The last gear of a robot's left mop drive must turn the mop spindle, and also lift it by 9.5 mm when the motor reverses. Measured from the floor-side face of its two bearings (17 × 26 × 5 mm, stacked toward the deck): a pinion of module 0.8 with 14 teeth, shifted +0.3, runs 24 mm off the axis, from 4.4 to 9.5 mm toward the floor, and the wheel that is one piece with it, 29.9 mm across, from 0.4 to 4.4 mm; the spindle is 10 mm thick, and its hollow skirt, 21.7 mm inside and 25.2 outside, comes down to 7.5 mm when raised; a 2 mm cross pin, 16 mm long, sits 22.5 mm toward the deck when raised, and a spring pushes it floorward with up to 6 N. A shaft seal round the skirt drags on the spindle with 0.06 N·m. Mopping turns the gear anticlockwise seen from the floor, at 180 rpm with 0.15 N·m and 0.45 at peak; 300,000 are needed a year.

Wheel, bearing seat and lift are one piece of nylon, so no joint has to carry the torque between them.

The pinion and its distance call for 46 teeth, shifted −0.3. At 0.45 N·m they carry 0.45 / 0.0184 = 24 N over 4.5 mm of face. A ring pocket 2.3 mm deep in the wheel takes the spindle's skirt, which saves height.

Two helical ramps at the deck end raise the cross pin, while the seal's drag holds the spindle back. With a friction of 0.2 the climb takes 6 N × 6.6 mm × tan(31° + 11°) = 0.036 N·m, less than the seal's 0.06. Their pitch is 24.6 mm, so 139° gives the 9.5 mm. Two ramps load the pin evenly on both sides. Between them stand ribs 1.6 mm thick: in forward running the pin slides down until it meets them, and is carried round.

All these shapes draw along the axis, so the mould needs no turning core. The bearing seat must be straight over 10 mm. It is moulded with stock and turned to 17.04 mm, a light press in both bearings.

The model, in FreeCAD:

```python
"""Left mop sleeve. z points to the floor, and the floor-side face of the bearings lies at z = 2."""

import math
import FreeCAD as App
import Part
from FreeCAD import Vector

DRAFT = 0.6
PRESS = 0.04


def polar(radius, angle, z=0):
    return Vector(radius * math.cos(math.radians(angle)), radius * math.sin(math.radians(angle)), z)


PLATE = 2
GEAR_Z = (2.4, 11.5)
SHIFT, BACKLASH = 0.3, 0.16  # in modules
MOP_STAGES = [(0.5, 12, 44), (0.8, 12, 36), (0.8, 14, 46)]
MOP_LIFT, MOP_TURN, RAMP_FOOT, RIB_T, SLEEVE_SEAT = 9.5, 139, -8.2, 1.6, 17 + PRESS  # the pad meets the floor after 7, and can follow it 2.5 further
MOP_PITCH = MOP_LIFT * 360 / MOP_TURN
SPINDLE_D = 10
SPINDLE_END = -23
SPINDLE_SKIRT = 9.5

ORIGIN = Vector(0, 0, 0)
AXIS = Vector(0, 0, 1)


def cone(d, z0, z1, draft=DRAFT):
    """A cone of diameter d at z0, drawn to z1 and narrowing on the way; a negative draft widens it."""
    high = abs(z1 - z0)
    return Part.makeCone(d / 2, d / 2 - high * math.tan(math.radians(draft)), high, Vector(0, 0, z0), Vector(0, 0, z1 - z0))


def teeth(module, count, shift):
    """An involute gear of 20 degrees, with a tooth on +x."""
    pressure = math.radians(20)
    pitch_r = module * count / 2
    base, root, tip = pitch_r * math.cos(pressure), pitch_r + module * (shift - 1.25), pitch_r + module * (shift + 1)

    def involute(angle):
        return math.tan(angle) - angle

    def half(r):
        return math.degrees((math.pi / 2 + 2 * shift * math.tan(pressure) - BACKLASH / 2) / count + involute(pressure) - involute(math.acos(min(base / r, 1))))

    foot = root + 0.25 * module
    flank = [foot, (max(foot, base) + tip) / 2 - 0.25 * module, tip]
    edges = []
    for k in range(count):
        at, step = 360 * k / count, 360 / count
        rise = [polar(r, at - half(r)) for r in flank]
        fall = [polar(r, at + half(r)) for r in flank[::-1]]
        edges += [Part.Arc(*rise).toShape(),
                  Part.LineSegment(rise[-1], fall[0]).toShape(),
                  Part.Arc(*fall).toShape(),
                  Part.Arc(fall[-1], polar(root, at + step / 2), polar(foot, at + step - half(foot))).toShape()]
    return Part.Face(Part.Wire(edges))


def core_out(stage, hub_d, z0, z1):
    """The ring that thins a wheel to a web between its rim and its hub."""
    rim_d = stage[0] * (stage[2] - 3.1) - 3.2
    return cone(rim_d, z0, z1, 3).cut(cone(hub_d, z0, z1, -3))


def helix(radius, z, rise):
    """Half a turn from +x to -x, climbing from z."""
    curve = Part.BSplineCurve()
    curve.interpolate([polar(radius, angle, z + rise * angle / 180) for angle in range(0, 181, 5)])
    return curve


def make_ramps(d):
    """Two ramps and the rib between them, around the spindle's bore."""
    rise = MOP_PITCH / 2
    sleeve_end = cone(d - 0.3, RAMP_FOOT, SPINDLE_END, 1).cut(cone(SPINDLE_D + 0.2, RAMP_FOOT, SPINDLE_END, -DRAFT))

    top = RIB_T / 2
    end = top - (RAMP_FOOT - SPINDLE_END) * math.tan(math.radians(DRAFT))
    rib = Part.Face(Part.makePolygon([
        Vector(-20, -top, RAMP_FOOT),
        Vector(-20, -end, SPINDLE_END),
        Vector(-20, end, SPINDLE_END),
        Vector(-20, top, RAMP_FOOT),
        Vector(-20, -top, RAMP_FOOT),
    ])).extrude(Vector(40, 0, 0))
    rib = rib.common(sleeve_end)

    # each ramp starts and ends inside the rib
    side = sleeve_end.common(Part.makeBox(40, 20, 20, Vector(-20, RIB_T / 4, SPINDLE_END - 1)))
    low = RAMP_FOOT - rise
    slope = helix(4, low, rise).makeRuledSurface(helix(10, low, rise)).toShape()
    ramp = side.common(slope.extrude(Vector(0, 0, rise + 1)))
    return [rib, ramp, ramp.rotated(ORIGIN, AXIS, 180)]


def make_right_mop_sleeve():
    """The last gear. Two ramps on its end lift the spindle's cross pin, and the rib between them carries it round."""
    d = SLEEVE_SEAT
    stage = MOP_STAGES[2]
    gear = teeth(stage[0], stage[2], -SHIFT).extrude(Vector(0, 0, 4.5))
    gear.translate(Vector(0, 0, GEAR_Z[1] - 4.5))
    gear = gear.cut(core_out(stage, 15.4, GEAR_Z[1], SPINDLE_SKIRT - 0.3))
    collar = cone(17.8, GEAR_Z[1] - 4.5, PLATE, 1.5)
    seat = Part.makeCylinder(d / 2, PLATE - RAMP_FOOT, Vector(0, 0, RAMP_FOOT))

    sleeve = gear.fuse(collar).fuse(seat)
    sleeve = sleeve.cut(cone(SPINDLE_D + 0.2, RAMP_FOOT, GEAR_Z[1], -DRAFT))
    return sleeve.multiFuse(make_ramps(d)).removeSplitter()


part = make_right_mop_sleeve()

result = part.mirror(ORIGIN, Vector(1, 0, 0))
Part.show(result)
```
